The piece that touches the workpiece is a bolt in the tip of a swinging clamp arm. The arm has an M10 threaded hole through 16.2 mm of steel.

From the arm's underside, the contact face must set anywhere between 18 and 30 mm below. A standard M10 nut, 8.4 mm thick and 16 mm across flats, then locks it against that underside. Above the arm the bolt may stand out by up to 12 mm.

It pushes on the workpiece with up to 1,050 N, often on machined faces, so it shouldn't mark them. Users set it with the spanner that fits the nut. It lives in chips, coolant and weld spatter. Make 3,000 a year.

The contact face, hexagon and thread can be one piece, with no loose pad to lose, so I turn it from 16 mm hexagon bar in 42CrMo4 and nickel plate it. One spanner size then fits bolt and nut.

The face is a round pad, 13 mm across and 1.5 mm proud of the hexagon, with a 0.8 mm edge radius. The hexagon's corners stay off the work, and 1,050 N spreads over about 100 mm², or 10 MPa.

The head is 5.5 mm high and the shank 35 mm long. With the face 30 mm below the arm, more than 10 mm of thread is still engaged. With the nut run up to the head, the face can rise to 16 mm.

A 7.7 mm relief under the head lets the thread finish cleanly. It is the weakest section, at 1,050 / 46.6 = 23 MPa.

CAD program (CadQuery, mm):

```python
"""Clamp bolt."""

from math import cos, radians, tan
import cadquery as cq

M10 = 10
BOLT_FLATS = 16
BOLT_HEAD = 5.5
BOLT_LENGTH = 35
BOLT_FACE = 15
BOLT_RELIEF_D = 7.7  # DIN 76 undercut for M10
BOLT_RELIEF = 3
HEX_CLEAR = 19  # clear of the corners of head and nut
HEX_BEVEL = (HEX_CLEAR - BOLT_FACE) / 2 * tan(radians(30))
BOLT_POINT = 1
PAD_D = 13
PAD_PROUD = 1.5
PAD_R = 0.8


def hex_bevels(height):
    """Turned shape that bevels the corners of a hexagon on both faces."""
    return (
        cq.Workplane("XZ")
        .polyline([(0, 0), (BOLT_FACE / 2, 0), (HEX_CLEAR / 2, HEX_BEVEL), (HEX_CLEAR / 2, height - HEX_BEVEL), (BOLT_FACE / 2, height), (0, height)])
        .close()
        .revolve(360, (0, 0, 0), (0, 1, 0))
    )


result = (
    cq.Workplane("XY")
    .polygon(6, BOLT_FLATS / cos(radians(30)))
    .extrude(BOLT_HEAD)
    .intersect(hex_bevels(BOLT_HEAD))
    .faces(">Z").workplane()
    .circle(BOLT_RELIEF_D / 2)
    .extrude(BOLT_RELIEF)
    .faces(">Z").workplane()
    .circle(M10 / 2)
    .extrude(BOLT_LENGTH - BOLT_RELIEF)
    .faces(">Z").edges()
    .chamfer(BOLT_POINT)
    .faces("<Z").workplane()
    .circle(PAD_D / 2)
    .extrude(PAD_PROUD)
    .faces("<Z").edges()
    .fillet(PAD_R)
)
```
